The customer's products have visible side faces, and our clamps must not mark them. Design the jaw that touches the product. A station has two, so plan for 100 a year.

Let z = 0 be the top of the belts, where the product's underside lies, and y = 0 the product's side when clamped. The jaw is screwed to a 200 mm wide pusher plate, whose front face stands at y = -42 when open and moves forward by 20 mm. Five M4 screws come through the plate at z = 0, x = -90, -45, 0, 45 and 90, and stand 13 mm out of it.

On its way the jaw passes between a fixed bar, whose top is at z = -9, and the underside of a side guide at z = 7. The push is 160 N as a rule, 240 N at most, once per product. These are the figures of the near jaw, which is a stop at the end of its stroke. The far jaw, on a like pusher, meets the product 4 mm before its own stroke ends and presses it against the near one with 100 N.

A metal jaw could scratch the product, so the whole jaw is acetal. It is softer than metal, slides well and takes threads. It is a plain block with one row of holes, which I mill from stock.

At the end of its stroke the near pusher stands 22 mm from the product, so the block is 22 mm deep. The guide leaves only a low gap. The jaw runs from z = -8 to 6.5, which gives 1 mm of air above the bar and 0.5 mm below the guide.

Only the part above z = 0 touches the product. The jaw has the pusher's full 200 mm width; less its rounded edges, the strip that touches is 6 mm high and 199 mm long. There 240 N presses with 240 / (199 × 6) = 0.20 MPa, too little to dent a side face.

The M4 threads are 14 mm deep, 1 mm more than the screws reach. The push goes from the plate straight into the block, so the five screws only hold the jaw on; acetal threads need that length to bear the tightening. The drilled holes end about 5 mm short of the front, so no metal comes near the product. The four edges that run in the direction of the push are chamfered by 1 mm. The edges round the front face are rounded by 0.5 mm: its top edge and two ends press on the visible side face, and if sharp they could mark it, however low the pressure on the strip between them.

The part in CadQuery (millimetres):

```python
"""Clamp pad, drawn with the clamp open. z = 0 is the axis of the belts' pulleys, 43 below the top of the belts."""

import cadquery as cq

PITCH = {4: 0.7}
DRILL_POINT = 0.3  # of the diameter, at 118 degrees
CLAMP_WIDTH = 200
PUSHER_Y = (-54, -42)
PAD_Y = -20
PAD_Z = (35, 49.5)
PAD_SCREWS = [(x, 43) for x in (-90, -45, 0, 45, 90)]


def blind_hole(m, depth):
    """Blind thread along +y from the origin, drilled three pitches deeper."""
    pilot = m - PITCH[m]
    drilled = depth + 3 * PITCH[m]
    return (
        cq.Workplane("XY")
        .polyline([
            (0, 0),
            (m / 2, 0),
            (m / 2, depth),
            (pilot / 2, depth),
            (pilot / 2, drilled),
            (0, drilled + DRILL_POINT * pilot),
        ])
        .close()
        .revolve(360, (0, 0, 0), (0, 1, 0))
    )


jaw = (
    cq.Workplane("XZ", origin=(0, PAD_Y, 0))
    .center(0, sum(PAD_Z) / 2)
    .rect(CLAMP_WIDTH, PAD_Z[1] - PAD_Z[0])
    .extrude(PAD_Y - PUSHER_Y[1])
    .edges("|Y")
    .chamfer(1)
    .faces(">Y")
    .edges()
    .fillet(0.5)  # round the front face, so that no sharp edge marks the product
)

screw_hole = blind_hole(4, 14)
for x, z in PAD_SCREWS:
    jaw = jaw.cut(screw_hole.translate((x, PUSHER_Y[1], z)))

result = jaw
```
